The rear plate of a wafer dryer's rotor joins the drive stem to everything that holds the cassette. Datum: rotor axis and the plate's inner face, +y toward the cassette's feet.

- Stem: 19.96 mm pilot on the axis, 8 mm long, ending flush with the inner face. Its 49 mm collar is welded to the outer face.
- Two 6 mm stops at (±71, -5) and two 10 mm rods at (±31.3, -70.3), all reaching the outer face to be welded there too.
- Six supports stand on the inner face. The outermost corners are at (±92, -94.5), with 2.5 mm needed outside them for a weld.
- Carries a 7.6 kg loaded rotor to 3,200 rpm and 5 N m of braking.
- Metal must be removable near the rim for balancing.
- Deionized water and acid traces, 60 °C.
- The bowl allows 300 mm diameter. The maker's lathe holds only 200 mm.
- 200 a year.

The support corners set the diameter. They lie at radius 131.9, and 2.5 mm of weld takes that to 134.4, so the disc is 270 mm across with a 0.5 mm edge chamfer.

That is too wide for the lathe, so I don't face it. It is 8 mm 316L plate as rolled, which matches the pilot's length. The blank is laser cut, and the rim, bore and rod seats are milled from one zero, so that they agree with each other.

The centre hole is 20 mm, 0.04 over the pilot. The stop and rod holes are 6.1 and 10.1 mm and go right through, so each piece can be welded on both faces.

Balance is trimmed by drilling near the rim, where a gram counts most. Three 7 mm holes show a typical set. They also go right through, so they drain, and their inner edges are countersunk by 0.4 mm.

CAD program (FreeCAD, mm):

```python
"""Drive disc."""

import math
import FreeCAD as App
import Part
from FreeCAD import Vector

CAGE_D = 270
DISC_T = 8
EDGE = 0.5  # chamfer of round edges
CSK = 0.4  # chamfer of drilled holes
DISC_TRIM = [(61, 114, 7), (72, 107, 7), (-124, 20, 7)]
STOP_X = 71
STOP_Y = -5
STOP_D = 6
SEAT_PLAY = 0.1  # stops and rods go right through their seats, and are welded on both faces
ROD_R, ROD_ANGLE = 77, 24
ROD_X, ROD_Y = ROD_R * math.sin(math.radians(ROD_ANGLE)), -ROD_R * math.cos(math.radians(ROD_ANGLE))
ROD_D = 10
PILOT_D = 20


def both(x, y, z=0):
    """A place and its mirror image, right then left."""
    return [Vector(x, y, z), Vector(-x, y, z)]


def rims(part, d):
    """The round edges of one diameter."""
    return [e for e in part.Edges if isinstance(e.Curve, Part.Circle) and abs(2 * e.Curve.Radius - d) < 0.001]


disc = Part.makeCylinder(CAGE_D / 2, DISC_T)
disc = disc.makeChamfer(EDGE, rims(disc, CAGE_D))
disc = disc.cut(Part.makeCylinder(PILOT_D / 2, DISC_T))
for p in both(STOP_X, STOP_Y):
    disc = disc.cut(Part.makeCylinder((STOP_D + SEAT_PLAY) / 2, DISC_T, p))
for p in both(ROD_X, ROD_Y):
    disc = disc.cut(Part.makeCylinder((ROD_D + SEAT_PLAY) / 2, DISC_T, p))
for x, y, d in DISC_TRIM:
    p = Vector(x, y, 0)
    disc = disc.cut(Part.makeCylinder(d / 2, DISC_T, p))
    disc = disc.cut(Part.makeCone(d / 2 + CSK, 0, d / 2 + CSK, p))

result = disc
Part.show(result)
```
